- Joins the upper and lower skins of a drone's right outer wing along the leading edge, from inside, so that they form a closed box against twist.
- Panel: 831 mm long. Its chord tapers from 400 to 274 mm. The skins are ASA, 1.1 mm thick, and meet at the leading edge.
- At the inner end a rib's spigot fills the first 4 mm.
- Glue line to the skins: 0.18 mm. Glue squeezed through the seam forms a bead behind it.
- Ribs begin 14.6 mm behind the leading edge. There the space between the skins is about 22 mm high at the inner end and 17 mm at the outer.
- Airspeed probe: a 6 mm sleeve enters through the leading edge, 156 mm from the inner end.
- Load: 3.3 N m of twist from a stalled aileron servo. The box encloses at least 5,000 mm².
- One per aircraft, 40 a year.

Two skins that only meet edge to edge have almost no face to glue. This strip is a channel that backs the seam and laps each skin by 12 mm or more. The twist makes a shear flow of 3,300 / (2 x 5,000) = 0.33 N/mm, which is under 0.03 MPa in the glue.

So little load needs little wall: 0.8 mm. I form it from ASA sheet, the skins' own material, which one adhesive suits. The channel opens to the rear and widens that way, so it leaves its tool freely, and the full length comes in one piece.

Its front is flat and stands 0.5 mm back from the skins' glue line, which leaves room for the bead. It ends 14 mm behind the leading edge, just ahead of the ribs. At 822 mm it clears the inner rib's spigot by 0.5 mm. A 7 mm hole passes the probe's sleeve.

The model, in CadQuery:

```python
"""Right outer nose strip. X runs aft from the leading edge, Y outward along the wing, Z up; the panel's inner end is at Y = 949."""

import cadquery as cq

SKIN_BOND = 0.18
FOIL_UPPER = ((0, 0), (0, 0.045), (0.14, 0.105), (0.42, 0.114), (0.66, 0.068))
FOIL_LOWER = ((0, 0), (0, -0.02), (0.04, -0.03), (0.12, -0.0304), (0.25, -0.0263))
FOIL_EDGE = 0.0025
CHORD = 400
WING_KINK = 945
WING_END = 1780
OUTER_Y = (WING_KINK + 4, WING_END)
OUTER_CHORD = (CHORD, 274)
OUTER_END = 0.71
OUTER_SKIN = 1.1
RIB_T = 3  # thickness of the wing's ribs
NOSE_STRIP, STRIP_WALL = 14, 0.8  # its reach from the leading edge; it and the rear web close the skins into a box
NOSE_BEAD = 0.5
PITOT_Y = 1105


def chord_at(y):
    """Chord at y; the leading edge is straight, at X = 0."""
    t = (y - OUTER_Y[0]) / (OUTER_Y[1] - OUTER_Y[0])
    return OUTER_CHORD[0] + (OUTER_CHORD[1] - OUTER_CHORD[0]) * t


def nose_point(y, s, depth=0):
    """A point of the section on the curved part: s runs from -1 below, through 0 at the nose, to 1 above."""
    p = [cq.Vector(u, v) for u, v in (FOIL_UPPER if s >= 0 else FOIL_LOWER)]
    while len(p) > 2:
        p = [a + (b - a) * abs(s) for a, b in zip(p, p[1:])]
    way = (p[1] - p[0]).normalized() * (1 if s >= 0 else -1)
    return (p[0] + (p[1] - p[0]) * abs(s)) * chord_at(y) + cq.Vector(way.y, -way.x) * depth


def aft_point(y, u, side, depth=0):
    """A point of the section on the straight part, at the fraction u of the chord, above (side 1) or below."""
    u0, v0 = (FOIL_UPPER if side > 0 else FOIL_LOWER)[-1]
    slope = (side * FOIL_EDGE - v0) / (1 - u0)
    return cq.Vector(u, v0 + slope * (u - u0)) * chord_at(y) - cq.Vector(-slope, 1).normalized() * (side * depth)


def section(y, depth):
    points = [nose_point(y, k / 12, depth) for k in range(-12, 13)]
    low, high = aft_point(y, OUTER_END, -1, depth), aft_point(y, OUTER_END, 1, depth)
    return (
        cq.Workplane("XZ", origin=(0, y, 0))
        .moveTo(low.x, low.y)
        .lineTo(points[0].x, points[0].y)
        .spline(points[1:], parameters=list(range(25)), includeCurrent=True)
        .lineTo(high.x, high.y)
        .close()
        .val()
    )


def blunt_body(y0, y1, depth, reach=CHORD):
    """The panel's inside at that depth, with a flat nose, as far aft as reach."""
    body = cq.Solid.makeLoft([section(y, depth) for y in (y0, y1)], True)
    front = depth + NOSE_BEAD
    block = cq.Workplane("XY", origin=(front, y0 - 1, -60)).box(reach - front, y1 - y0 + 2, 120, centered=False)
    return cq.Workplane(obj=body).intersect(block)


length = OUTER_Y[1] - OUTER_Y[0] - 3 * RIB_T
drilled = cq.Workplane("YZ", origin=(-5, PITOT_Y, 0)).circle(7 / 2).extrude(13)

middle, depth = sum(OUTER_Y) / 2, OUTER_SKIN + SKIN_BOND
result = (
    blunt_body(middle - length / 2, middle + length / 2, depth, NOSE_STRIP)
    .cut(blunt_body(*OUTER_Y, depth + STRIP_WALL))
    .cut(drilled)
)
```
